Inside each wheel of the rover is a fixed tube that holds the drive motor, with the wheel turning round it. That tube is your part; four a year.

Positions run outward along the axle from the middle of the tread.

- Motor: 22 mm in diameter (20 over the last 6 mm at the rear), 80 long, face at +28, with a 9 mm pilot and three M2.5 on a 17 mm circle. Its plug enters from the side, 20 mm from the rear end, and needs 11 mm.
- Wheel bearings: 25 x 32 x 4, at −3 to +1 and +25 to +29, with a light spiral ring outside them (24.2 groove, 0.7 thick).
- Bracket: a slit clamp of 25 mm bore, −26 to −12, fitted from inboard.
- End cap: its 22.46 mm spigot, 4 long and bored 20.5 to pass over the motor's rear end, is pressed in at −53.

The wheel carries up to 58 N when the loaded arm reaches out, takes the same sideways at 100 mm radius, and reacts 6.5 N·m. Sand must stay out.

Motor and bearings share one axis, and only 3 mm separates the motor's diameter from the bearings' bore. That leaves a thin turned tube: 25 mm outside, 22.4 mm inside, with a 1.3 mm wall. The side force bends it with 5.8 N·m, which is 11 MPa on 545 mm³, so 6061-T6 is ample.

A 27 mm collar from −12 to −3 does two jobs. The clamp stops against it from inboard, and the first bearing from outboard. It is low enough to touch only the inner ring. Beyond it the seat runs at 25.01 mm to the end, with a groove at +29 for the ring.

A 4 mm end wall carries the motor on its pilot and three screws, and takes its torque. The 11 mm hole for the plug is drilled at −32. It clears the clamp by 0.5 mm and is sealed once the plug is in. The tube is anodised red.

The part in FreeCAD (millimetres):

```python
"""Drive sleeve."""

import math
import FreeCAD as App
import Part
from FreeCAD import Vector

X = Vector(1, 0, 0)
Z = Vector(0, 0, 1)


def polar(radius, angle):
    return radius * math.cos(math.radians(angle)), radius * math.sin(math.radians(angle))


def bolt_circle(d, count, start=0):
    return [polar(d / 2, start + 360 * k / count) for k in range(count)]


LEAD = 0.4  # lead-in of seats and shaft ends
CLEAR = {2: 2.4, 2.5: 2.9, 3: 3.4, 4: 4.5}

# Wheel bearing 6705
WHEEL_BEARING_BORE = 25
WHEEL_BEARING_WIDTH = 4
WHEEL_BEARING_GRIP = 0.01  # the light interference of its seats
END_PLAY = 0.1
WHEEL_CLIP_GROOVE, WHEEL_CLIP_THICK = 24.2, 0.7
MOTOR_PILOT = 9
MOTOR_HOLES = bolt_circle(17, 3)
WHEEL_MOTOR_L = 80
WHEEL_MOTOR_LEAD = 20
LEAD_HOLE = 11
WHEEL_BEARINGS_Z = (-3, 25)
SLEEVE_END, SLEEVE_COLLAR, WHEEL_MOTOR_Z, SLEEVE_NOSE, SLEEVE_BORE = -53, 27, 28, 32, 22.4
BRACKET_X = (-26, -12)
BEVEL = 0.3  # both edges of the sleeve's open end


def turning(*corners):
    """A round piece about z, from the corners (diameter, z) of its half section."""
    points = [Vector(d / 2, 0, z) for d, z in corners]
    face = Part.Face(Part.makePolygon(points + points[:1]))
    return face.revolve(Vector(0, 0, 0), Z, 360)


d = WHEEL_BEARING_BORE
seat = round(WHEEL_BEARING_BORE + WHEEL_BEARING_GRIP, 3)
groove = WHEEL_BEARINGS_Z[1] + WHEEL_BEARING_WIDTH
groove_end = groove + WHEEL_CLIP_THICK + END_PLAY

sleeve = turning(
    (SLEEVE_BORE, SLEEVE_END + BEVEL),
    (SLEEVE_BORE + 2 * BEVEL, SLEEVE_END),
    (d - 2 * BEVEL, SLEEVE_END),
    (d, SLEEVE_END + BEVEL),
    (d, BRACKET_X[1]),
    (SLEEVE_COLLAR, BRACKET_X[1]),
    (SLEEVE_COLLAR, WHEEL_BEARINGS_Z[0]),
    (seat, WHEEL_BEARINGS_Z[0]),
    (seat, groove),
    (WHEEL_CLIP_GROOVE, groove),
    (WHEEL_CLIP_GROOVE, groove_end),
    (seat, groove_end),
    (seat, SLEEVE_NOSE - LEAD),
    (seat - 2 * LEAD, SLEEVE_NOSE),
    (MOTOR_PILOT, SLEEVE_NOSE),
    (MOTOR_PILOT, WHEEL_MOTOR_Z),
    (SLEEVE_BORE, WHEEL_MOTOR_Z),
)

cutters = [
    Part.makeCylinder(CLEAR[2.5] / 2, SLEEVE_NOSE - WHEEL_MOTOR_Z + 2, Vector(x, y, WHEEL_MOTOR_Z - 1), Z)
    for x, y in MOTOR_HOLES
]
lead_z = WHEEL_MOTOR_Z - WHEEL_MOTOR_L + WHEEL_MOTOR_LEAD
cutters.append(Part.makeCylinder(LEAD_HOLE / 2, SLEEVE_COLLAR / 2,
                                 Vector(-SLEEVE_COLLAR / 2, 0, lead_z), X))  # inside the rim

result = sleeve.cut(cutters)
Part.show(result)
```
